The main battery plug of a farm drone is pulled by hand after every flight. Its socket needs a firm seat on the outside of a frame beam.

- The beam's outer face is flat and 40 mm high. It has four M3 threads, 24 mm to each side of the socket's middle and 9 mm above and below the beam's axis.
- The socket stands upright, its axis 19 mm out from that face. Its grip is 28 mm along the beam by 15 mm, with 4.5 mm corners.
- A flange on the socket, 31 x 18 mm, rests on top of the holder, 15 mm above the beam's axis. The grip reaches 34 mm below the flange, and its leads leave downward.
- The grip's outer face has a cross groove, 4.2 mm high and 0.8 mm deep, 15 mm below the flange.
- Unplugging pulls upward with up to 100 N.
- The socket must be replaceable. 600 a year.

Pushing the plug in is easy to carry, since the flange sits on the holder. Pulling it out is the real load. An M4 set screw through the outer wall stands in the socket's groove and holds it; loosening that screw frees the socket.

For 600 a year I mill the holder from 6061-T6 bar in two set-ups, which needs no mould. The window is 28.3 x 15.2 mm, an easy fit, and runs right through the 30 mm height so that the leads leave below. The outer wall is 4.4 mm thick to give the set screw thread. The end walls are only 1.85 mm, which keeps the body narrow enough for the screw heads beside it.

Ears 5 mm thick take four M3 screws. A 100 N pull, 19 mm out, tips the holder with 1.9 N m, or about 40 N on each lower screw.

The model, in CadQuery:

```python
"""Socket holder."""

import cadquery as cq

M4 = 4
CLEAR3 = 3.4
BOX = 40
BEAM_X = 142
BEAM_OUT = BEAM_X + BOX / 2
MID_SCREW = 9
PLUG_X = -181
PLUG_THICK = 15
PLUG_WIDE = 28
HOLDER_OUT = 31
HOLDER_H = 30
HOLDER_EAR = 5
EAR_Y = 24

ears = (
    cq.Workplane("XY")
    .box(2 * (EAR_Y + 5), HOLDER_EAR, HOLDER_H, centered=(True, False, True))
    .edges("|Z and >Y")
    .fillet(1)
)

holder = (
    cq.Workplane("XY")
    .box(PLUG_WIDE + 4, HOLDER_OUT, HOLDER_H, centered=(True, False, True))
    .edges("|Z and >Y")
    .fillet(4)
    .union(ears)
)

# inner corners between the ears and the body
holder = (
    holder.edges("|Z")
    .filter(lambda e: abs(e.Center().y - HOLDER_EAR) < 0.01 and abs(e.Center().x) < EAR_Y)
    .fillet(4.4)
)

window = (
    cq.Workplane("XY", origin=(0, -PLUG_X - BEAM_OUT, 0))
    .rect(PLUG_WIDE + 0.3, PLUG_THICK + 0.2)
    .extrude(HOLDER_H, both=True)
    .edges("|Z")
    .fillet(4.5)
)

ear_holes = (
    cq.Workplane("XZ", origin=(0, HOLDER_EAR, 0))
    .rarray(2 * EAR_Y, 2 * MID_SCREW, 2, 2)
    .circle(CLEAR3 / 2)
    .extrude(HOLDER_EAR)
)

tap_hole = cq.Workplane("XZ", origin=(0, HOLDER_OUT, 0)).circle(M4 / 2).extrude(6)

result = holder.cut(window).cut(ear_holes).cut(tap_hole)
```
